Both ends of our control cabinet need closing, 400 pieces a year. The cabinet's folded shell is 300 mm deep and 480 mm high, with an outside radius of 3.9 mm at its two rear corners. Measure x forward from the back and z from the underside.

Each end carries:
- a filter fan at (121, 193), with a body of 90 x 90 mm that goes through, and M4 screws 54 mm from its centre both ways
- a 22 mm emergency stop button at (217, 336)
- a 25 mm cable bush at (155, 55)
- door fittings with M5 screws at x 283, z 63, 95, 393 and 425

The fittings are hinges on one end and latches on the other, with the same screw pattern. They are screwed on from outside, and the door hangs on them. It's indoor air with cardboard dust.

Hinges and latches share one screw pattern, and fan, button and cable sit at the same places on both ends. One flat sheet therefore serves left and right, and there is only one part to cut and stock.

It is 1.9 mm DC01, laser-cut to 300 x 480 mm. The rear corners have a 3.9 mm radius, so the edge follows the folded shell and the weld runs round without a step.

The fan's opening is 92 mm square with 3 mm corner radii, which leaves 1 mm along the sides of its body and 0.17 mm at its corners, and its flange covers the gap. The corners are too tight: a body only 0.25 mm over size would jam in them. Their radii must come down to 1 mm, which leaves 1 mm there too. The door fittings need threads that thin sheet can't give. Their holes are 6.4 mm, to take M5 nuts pressed in from the inside. Stop button and bush get plain holes of 22.5 and 25 mm.

The model, in build123d:

```python
"""Cabinet side. The cabinet's back is at x = 85 and its underside at z = 1345; take these off to get the brief's measures."""

from build123d import *

SIDES = (-1, 1)
T2 = 1.9
CLEAR = {3: 3.4, 4: 4.5, 5: 5.5, 6: 6.6, 8: 9, 10: 11, 12: 13.5, 16: 17.5, 22: 22.5}
POST_X = 240
LOOM_Z = (444, 1400)
BOX_X = (85, 385)
BOX_Z = (1345, 1825)
DOOR_GAP = 2
BOX_BEND = 2
HINGE_Z = (1424, 1754)
HINGE_PITCH = 16
HINGE_HOLE = 18
HINGE_X = BOX_X[1] + DOOR_GAP / 2
BOX_STOP = (302, 1681)
GRILLE = (206, 1538)
GRILLE_BOLT = 54


def outline(points, plane=Plane.XY, blend=fillet):
    """A face through (u, v) corners; a third number rounds that corner."""
    with BuildSketch() as sketch:
        Polygon(*[p[:2] for p in points], align=None)
        for p in points:
            if len(p) > 2:
                blend(sketch.vertices().sort_by_distance((*p[:2], 0))[0], p[2])
    face = sketch.face()
    return plane * (face if face.normal_at().Z > 0 else -face)


def oblong(u, v, radius=0, plane=Plane.XY):
    """A rectangle over the spans u and v."""
    return outline([(a, b, radius)[: 3 if radius else 2] for a, b in ((u[0], v[0]), (u[1], v[0]), (u[1], v[1]), (u[0], v[1]))], plane)


def about(middle, size):
    return middle - size / 2, middle + size / 2


def flat_part(points, thickness, plane=Plane.XY, bores=()):
    """A plate on that plane with holes (diameter, spots)."""
    with BuildPart() as plate:
        with BuildSketch(plane):
            add(outline(points))
            for d, spots in bores:
                with Locations(*spots):
                    Circle(d / 2, mode=Mode.SUBTRACT)
        extrude(amount=thickness)
    return plate.part


def upright(thickness):
    """The sketch plane of a plate that stands upright along x, centred on y = 0."""
    return Plane.XZ.offset(-thickness / 2)


def hinge_spots(side):
    """Screw holes of hinges and latches: side -1 on the cabinet, 1 on the door."""
    return [(HINGE_X + side * HINGE_HOLE, z + s * HINGE_PITCH) for z in HINGE_Z for s in SIDES]


GRILLE_BOLTS = [(GRILLE[0] + a * GRILLE_BOLT, GRILLE[1] + b * GRILLE_BOLT) for a in SIDES for b in SIDES]

r = BOX_BEND + T2
with BuildPart() as side:
    add(flat_part([(BOX_X[0], BOX_Z[0], r), (BOX_X[1], BOX_Z[0]), (BOX_X[1], BOX_Z[1]), (BOX_X[0], BOX_Z[1], r)], T2, upright(T2),
                  [(CLEAR[22], [BOX_STOP]), (25, [(POST_X, LOOM_Z[1])]), (6.4, hinge_spots(-1)), (CLEAR[4], GRILLE_BOLTS)]))
    extrude(oblong(about(GRILLE[0], 92), about(GRILLE[1], 92), 3, Plane.XZ), T2, both=True, mode=Mode.SUBTRACT)

result = side.part
```
